A serving robot's lower tray hangs from its upper shelf by two parts at the front corners; this is the left one. Datum: floor under the drive axle's middle; x left, y back, z up.

- Upper shelf: underside at z = 839.65, M5 threads at x = 154, y = −413 and −429.
- Lower frame: 4.76 mm aluminium, top at z = 649. Its corner is left open outward of x = 144 and forward of y = −385; the front edge runs at y = −447.
- The lower tray, 345 mm wide with its rim at z = 665, must draw out forward between the two parts.
- Load: half of 25 N of dishes, centred on y = −326, and a hand pressing with 100 N on the front edge.
- In full view, near food, wiped daily.
- 1,000 a year.

Seen from the front, the part is a C: a foot in the frame's corner, a blade, and a flange under the shelf. I cut it from 4.76 mm aluminium 5052, the frame's own thickness, so that the foot can be butt welded and dressed flush. Both are then powder coated together.

The blade leans outward from x = 176 to 182. At the tray's rim the pair stands about 348 mm apart inside, so the tray passes with 3 mm to spare.

The foot is 62 mm wide, for a long weld, since the dishes sit well behind it. The blade tapers to 34 mm at the flange. There 118 N, with a share of the frame's weight, acts 28 mm outside the screws. That makes 3.3 N m, and 38 MPa across the two screw holes. Both bends have a 10 mm radius.

A channel 1 mm deep, narrowing from 28 to 14 mm, is milled into the outer face. Two M5 screws go up through the flange.

The model, in CadQuery:

```python
"""Tray upright left."""

import math
import cadquery as cq

PLATE, THICK = 4.76, 6.35
CLEAR = {3: 3.4, 4: 4.5, 5: 5.5, 6: 6.6, 8: 9.0}

TRAY_H = 16
LOWER_TRAY, UPPER_TRAY = (345, 649), (364, 846)  # width, height of the shelf or frame under it
UPRIGHT_FOOT, UPRIGHT_HEAD, UPRIGHT_R = (176, -447, -385), (182, -438, -404), 10  # x, front, back
CHANNEL, CHANNEL_DEPTH, CHANNEL_R = ((-416.5, 26, 28), (-420.5, 162, 14)), 1, 5  # in the blade: y, height up the blade from the middle of the lower frame's thickness, and width of its ends
SHELF_Z = UPPER_TRAY[1] - THICK
TONGUE_X = 144
HANGER_SCREWS = [(154, -413), (154, -429)]


def beside(line, gap):
    """The line moved to its left."""
    p = [complex(*q) for q in line]
    ways = [(b - a) / abs(b - a) for a, b in zip(p, p[1:])]
    moved = [q + 1j * gap * (a + b) / (1 + (b / a).real) for q, a, b in zip(p, [ways[0], *ways], [*ways, ways[-1]])]
    return [(q.real, q.imag) for q in moved]


FRAME_HALF = [(x, z - PLATE / 2) for x, z in ((UPRIGHT_FOOT[0], LOWER_TRAY[1]), (UPRIGHT_HEAD[0], SHELF_Z), (TONGUE_X, SHELF_Z))]
UPRIGHT_LINE = [(TONGUE_X, FRAME_HALF[0][1]), *FRAME_HALF]


def rounded_block(line, radius):
    """The block inside the line, with its bends rounded."""
    return cq.Workplane("XZ").polyline(line).close().extrude(500).edges("|Y and (not <X)").fillet(radius)


def bent_upright():
    """The left one, tapered from its foot to its hanger."""
    z = LOWER_TRAY[1]
    (_, foot_front, foot_back), (_, head_front, head_back) = UPRIGHT_FOOT, UPRIGHT_HEAD
    low, high = z + TRAY_H, SHELF_Z - TRAY_H
    outside = rounded_block(beside(UPRIGHT_LINE, -PLATE / 2), UPRIGHT_R + PLATE)
    inside = rounded_block(beside(UPRIGHT_LINE, PLATE / 2), UPRIGHT_R)
    taper = (
        cq.Workplane("YZ")
        .polyline([(foot_front, z - 10), (foot_back, z - 10), (foot_back, low), (head_back, high), (head_back, SHELF_Z + 10),
                   (head_front, SHELF_Z + 10), (head_front, high), (foot_front, low)])
        .close()
        .extrude(200)
    )
    return (
        outside.cut(inside)
        .intersect(taper)
        .faces(">Z")
        .workplane(origin=(0, 0, SHELF_Z))
        .pushPoints(HANGER_SCREWS)
        .hole(CLEAR[5], 6)
    )


UPRIGHT_LEAN = math.atan2(UPRIGHT_HEAD[0] - UPRIGHT_FOOT[0], SHELF_Z - LOWER_TRAY[1])


def channel():
    across, down = math.cos(UPRIGHT_LEAN), -math.sin(UPRIGHT_LEAN)
    x, z = FRAME_HALF[0]
    # on the outer face
    blade = cq.Plane(origin=(x + across * PLATE / 2, 0, z + down * PLATE / 2), xDir=(0, 1, 0), normal=(across, 0, down))
    points = [(y + s * width / 2, h) for s in (1, -1) for y, h, width in CHANNEL[::s]]
    outline = cq.Sketch().polygon([*points, points[0]]).vertices().fillet(CHANNEL_R).reset()
    return cq.Workplane(blade).placeSketch(outline).extrude(CHANNEL_DEPTH, both=True)


result = bent_upright().cut(channel())
```
